A ball screw's free end needs a support that can be lined up and that also takes the carriage's end stop. x runs from the base's tail face into the base; heights are from the mounting plane.
- Bearing 5 × 11 × 5 at x = 5 to 10, axis height 20.5, free to float along the screw. The shaft ends at x = 3.
- Base: channel 29.2 wide between raceways, floor 3.2, top 27.5; M3 threads at ±20.5, height 12.5.
- Adjustment 0.2 mm each way, across and up.
- Buffer foot at x = 10.5, with two 3 mm pegs, 4 long, ±6.1 beside and 6.1 below the axis. It pushes outward with 2.9 kN, centred at height 17.3.
- Strip clamp: two M4 at x = 3, ±8.5, from the top at 27.5.
- Outside the base, an end cover leaves 8 mm of depth at the middle, 6.8 at ±17.4 and 5.8 at ±23.5. Two 6.6 mm holes through it, in line with the M3 threads, give room for the screw heads and a driver.
- Quantity: 1,500 a year.

The blow pulls this block out of the base, so it hangs on a flange outside the end face. Milling from 6061-T6 cuts the bearing's seat and the flange's face in one set-up, which keeps them square; a casting tool would save little on so small a piece.

The body is 28.8 mm wide and starts at 3.6 mm, so it has 0.2 mm to each side and 0.4 mm below. The 3.4 mm screw holes allow 0.2 mm each way. The 11 mm bore is 8.5 mm deep, which clears the shaft's end by 1 mm.

The flange is 6.5 mm thick. Its ears step down to 5 mm for the screw heads, where the cover is shallow. A heel reaches down to the base's floor, so the off-centre blow pivots there: 2.9 × 15.3 / 10.5 = 4.2 kN, or 2.1 kN a screw. At the ears' root that is 2,100 × 6.1 / 47.9 = 270 MPa, about the yield. The clamped heads relieve it, but a proof blow must confirm it.

The part in OpenSCAD (millimetres):

```openscad
// Tail block. Its flange lies on the base's end, under the cap, and shifts there until the bearing is in line with the nut.

$fn = 96;
eps = 0.01;

OVERTRAVEL = 2.5;
AXIS_Z = 20.5;  // screw and motor
STROKE_START = 78;  // past each stop, 5.2 are free for the buffer to give
TAIL_STOP = STROKE_START - OVERTRAVEL;
M4_PITCH = 0.7;  // ISO coarse thread
CAP_L = 10;
RIDGE_Z = 27.5;
FLOOR_Z = 3.2;
UPPER_SCREW = [20.5, 12.5];
FLOAT = 0.2;  // the block shifts so far each way on the base's end, to be set in line with the nut
RACE_FACE_Y = 14.6;
BLOCK_L = 80;
BUFFER_L = 15;
BUFFER_PEG_D = 3;
BUFFER_PEG_L = 4;
BUFFER_PEG_PCD = 17.2;
BUFFER_PEGS = [for (s = [-1, 1]) [s * BUFFER_PEG_PCD / sqrt(8), -BUFFER_PEG_PCD / sqrt(8)]];
PILOT_W = 2 * (RACE_FACE_Y - FLOAT);  // the block's body enters between the raceways
PILOT_Z = FLOOR_Z + 2 * FLOAT;
TAIL_FACE_X = TAIL_STOP - BLOCK_L / 2 - BUFFER_L;
TAIL_L = TAIL_FACE_X - CAP_L;
TAIL_BORE_DEPTH = 8.5;
TAIL_EDGE = 0.5;
TAIL_FLANGE_T = 6.5;
TAIL_FLANGE_W = 47;
TAIL_FLANGE_ZS = [9.2, 16];
HEEL_W = 21;
HEEL_Z = 2;
TAIL_FLANGE_R = 2.2;
TAIL_SEAT_T = 5;  // the flange bears the buffer's blow; its ears step down for the heads of two M3, class 12.9
TAIL_SEAT_Y = 17.4;
TAIL_BEARING = [5, 11, 5];
CLAMP_PITCH = 17;
CLAMP_THREAD_L = 5.8;
CLAMP_X = 13;
SIDES = [-1, 1];

// A hole down from the origin, open at the top.
module hole(d, depth, lead_in = 0) {
    translate([0, 0, -depth])
        cylinder(d = d, h = depth + eps);
    if (lead_in > 0)
        translate([0, 0, -lead_in])
            cylinder(r1 = d / 2, r2 = d / 2 + lead_in + eps, h = lead_in + eps);
}

// A blind tapped hole is drilled two pitches deeper than its thread.
module tapped(size, pitch, thread_l) {
    hole(size, thread_l);
    hole(size - pitch, thread_l + 2 * pitch);
}

// Two ears for the screws, and a heel that bears on the end of the base's floor.
module tail_flange() {
    low = TAIL_FLANGE_ZS[0];
    high = TAIL_FLANGE_ZS[1];
    offset(r = TAIL_FLANGE_R) offset(delta = -TAIL_FLANGE_R)
        offset(r = -TAIL_FLANGE_R) offset(delta = TAIL_FLANGE_R)
            polygon([
                [HEEL_W / 2, HEEL_Z], [HEEL_W / 2, low],
                [TAIL_FLANGE_W / 2, low], [TAIL_FLANGE_W / 2, high],
                [-TAIL_FLANGE_W / 2, high], [-TAIL_FLANGE_W / 2, low],
                [-HEEL_W / 2, low], [-HEEL_W / 2, HEEL_Z]
            ]);
}

module pilot() {
    translate([0, 0, PILOT_Z])
        linear_extrude(RIDGE_Z - PILOT_Z)
            polygon([
                [0, -PILOT_W / 2],
                [TAIL_L - TAIL_EDGE, -PILOT_W / 2],
                [TAIL_L, -PILOT_W / 2 + TAIL_EDGE],
                [TAIL_L, PILOT_W / 2 - TAIL_EDGE],
                [TAIL_L - TAIL_EDGE, PILOT_W / 2],
                [0, PILOT_W / 2]
            ]);
}

// The step in the ear on the positive side, for a screw's head.
module seat() {
    translate([-TAIL_FLANGE_T - eps, TAIL_SEAT_Y, TAIL_FLANGE_ZS[0] - eps])
        cube([
            TAIL_FLANGE_T - TAIL_SEAT_T + eps,
            TAIL_FLANGE_W / 2 - TAIL_SEAT_Y + eps,
            TAIL_FLANGE_ZS[1] - TAIL_FLANGE_ZS[0] + 2 * eps
        ]);
}

difference() {
    union() {
        pilot();
        translate([-TAIL_FLANGE_T, 0, 0])
            rotate([90, 0, 90])
                linear_extrude(TAIL_FLANGE_T)
                    tail_flange();
    }

    seat();
    mirror([0, 1, 0]) seat();

    // flange screws
    for (s = SIDES)
        translate([0, s * UPPER_SCREW[0], UPPER_SCREW[1]])
            rotate([0, 90, 0])
                hole(3 + 2 * FLOAT, TAIL_SEAT_T + eps);

    // bearing
    translate([TAIL_L, 0, AXIS_Z])
        rotate([0, 90, 0])
            hole(TAIL_BEARING[1], TAIL_BORE_DEPTH, lead_in = 0.4);

    // buffer's pegs
    for (p = BUFFER_PEGS)
        translate([TAIL_L, p[0], AXIS_Z + p[1]])
            rotate([0, 90, 0])
                hole(BUFFER_PEG_D, BUFFER_PEG_L + 0.5);

    // clamp screws
    for (s = SIDES)
        translate([CLAMP_X - CAP_L, s * CLAMP_PITCH / 2, RIDGE_Z])
            tapped(4, M4_PITCH, CLAMP_THREAD_L);
}
```
